- Four of these carry a camera gimbal under a multirotor and keep rotor vibration out of the picture.
- Each joins two parallel plates, 2 mm and 1.6 mm thick, whose facing sides are 5.5 mm apart. Both have a 6 mm hole on the damper's axis.
- Outside the 2 mm plate there is 2 mm of room before the airframe.
- Hanging mass: 0.22 kg on the four together, pulling the plates apart.
- At 80 Hz no more than a tenth of the movement may pass.
- The load hangs off centre: a 10 g landing pulls the most loaded one with about 8 N.
- It must go in and come out by hand, without loose parts.
- Outdoor use; 6,000 a year.

To pass less than a tenth at 80 Hz, the mass must swing below about 24 Hz, so each damper may have at most 0.22 × (2π × 24)²/4 = 1,250 N/m, or 1.25 N/mm.

A solid silicone plug 9 mm across would be about ten times too stiff. The middle is therefore a hollow ball, 9.6 mm across with a 0.7 mm wall, which bends instead of stretching. In 35 Shore A silicone I estimate 0.55 N/mm, to be tested.

A 6 mm neck fills each hole, and a 9 mm flange, 2 mm thick, buttons behind the plate. The outer rims are rounded by 0.8 mm to help them through. The flange overlaps the hole by only 1.5 mm, so the 8 N pull also needs a test.

It is moulded between two halves round a bulged core pin. The 3.2 mm bore stretches over the bulge when air blows the damper off.

The part in build123d (millimetres):

```python
"""Damper."""

from build123d import *

EDGE = 0.3  # margin in height for picking the hollow's corners
BOARD_T, PLATE_T = 1.6, 2
DAMPER_HOLE = 6
FLANGE_D, FLANGE_T, FLANGE_ROUND, DAMPER_BORE = 9, 2, 0.8, 3.2
PLATE_GAP, BALL_D, BALL_END_D = 5.5, 9.6, 8.2
BALL_WALL = 0.7
BOARD_Z = FLANGE_T + PLATE_T + PLATE_GAP + BOARD_T

neck, ball_from, ball_to, top = DAMPER_HOLE / 2, FLANGE_T + PLATE_T, BOARD_Z - BOARD_T, BOARD_Z + FLANGE_T
bore, rim, end, middle = DAMPER_BORE / 2, FLANGE_D / 2, BALL_END_D / 2, (ball_from + ball_to) / 2
floor, roof, corner = ball_from + BALL_WALL, ball_to - BALL_WALL, end - 0.6 * BALL_WALL
with BuildPart() as damper:
    with BuildSketch(Plane.XZ) as section:
        with BuildLine():
            Polyline((corner, floor), (bore, floor), (bore, 0), (rim, 0), (rim, FLANGE_T), (neck, FLANGE_T), (neck, ball_from), (end, ball_from))
            ThreePointArc((end, ball_from), (BALL_D / 2, middle), (end, ball_to))
            Polyline((end, ball_to), (neck, ball_to), (neck, BOARD_Z), (rim, BOARD_Z), (rim, top), (bore, top), (bore, roof), (corner, roof))
            ThreePointArc((corner, roof), (BALL_D / 2 - BALL_WALL, middle), (corner, floor))
        make_face()
        corners = section.vertices().group_by(Axis.X)[-1].sort_by(Axis.Y)
        fillet([corners[0], corners[-1]], FLANGE_ROUND)
        fillet([v for v in section.vertices() if v.X < end and floor - EDGE < v.Y < roof + EDGE], 0.5)
    revolve(axis=Axis.Z)

result = damper.part
```
